- Presses the front of a transformer yoke together and gives its neighbours something to screw to. One sits on the upper yoke and one on the lower.
- Datum: the middle of the yoke's front face, which is 144 mm wide and 44 mm high.
- M6 bolts pass at x ±50, in insulating sleeves of 8 mm that end inside this part, and have insulating washers, 14 × 2 mm, under their heads. Bolt and part must not touch.
- A sheet-metal stand or an earth lug is held by M4 screws at x ±82, and a board plate by M4 posts at x ±97; all come from the front.
- The coil begins 25 mm from the yoke's middle and overhangs in front, with live tails. Its end cheek, 3 mm thick, also stands out in front and begins at 22 mm.
- The finished transformer, about 20 kg, is lifted by this part. It is lowered front up into a chassis that lies on its back, so the hook pulls square to the bar's face. The neutral leads are later tied to the upper clamp's eye.
- Dry, near 100 °C; 2,400 a year.

Screws from the front need threads, and the yoke itself can't be tapped. A flat bar, 210 × 36 × 4 mm, reaches past the 144 mm core on both sides. Its four M4 threads, at ±82 and ±97 mm, lie clear of the laminations, and 4 mm of steel gives one diameter of thread.

The height of 36 mm, less than the yoke's 44, leaves 4 mm to the cheek and 7 mm to the coil's end.

At ±50 mm the holes are 8.3 mm, so the insulating sleeves enter the bar and keep the bolts' shanks off it; the insulating washers keep off the heads.

One ear, 18 mm wide, stands out from the middle with a 10 mm eye for the lifting hook. The hook pulls square to the face, so ear and bar bend. If one eye took all 20 kg, the ear's root, 9 mm from the middle of the eye, would see 196 N × 9 mm / 48 mm³ = 37 MPa, and the bar, between bolts 100 mm apart, 196 N × 100 mm / 4 / 96 mm³ = 51 MPa. S235 yields at 235 MPa.

S235 is cut by laser, the threads are made in a jig, and zinc protects it while keeping the surface conductive for earthing, as long as the varnish is kept off the threads and the seats of the lugs.

The model, in CadQuery:

```python
"""Core clamp."""

import cadquery as cq

LIMB_X = 50
CLAMP_T = 4
CLAMP_H = 36
CLAMP_L = 210
CLAMP_R = 3
SLEEVE_HOLE = 8.3
TIE_EAR = (18, 36)
TIE_EAR_Z = 27
LIFTING_EYE = 10
STAND_EAR_X = 82
POST_X = 97


def lifting_ear():
    """For the hook that lowers the transformer into the chassis, and later for the neutral's tie."""
    return (
        cq.Workplane("XY")
        .box(*TIE_EAR, CLAMP_T, centered=(True, False, False))
        .edges("|Z and >Y")
        .fillet(CLAMP_R)
    )


clamp = (
    cq.Workplane("XY")
    .box(CLAMP_L, CLAMP_H, CLAMP_T, centered=(True, True, False))
    .edges("|Z")
    .fillet(CLAMP_R)
    .union(lifting_ear())
    .faces(">Z")
    .workplane(origin=(0, 0, CLAMP_T))
    .pushPoints([(0, TIE_EAR_Z)])
    .hole(LIFTING_EYE)
)
for x, d in ((LIMB_X, SLEEVE_HOLE), (STAND_EAR_X, 4), (POST_X, 4)):
    clamp = clamp.pushPoints([(-x, 0), (x, 0)]).hole(d)

result = clamp
```
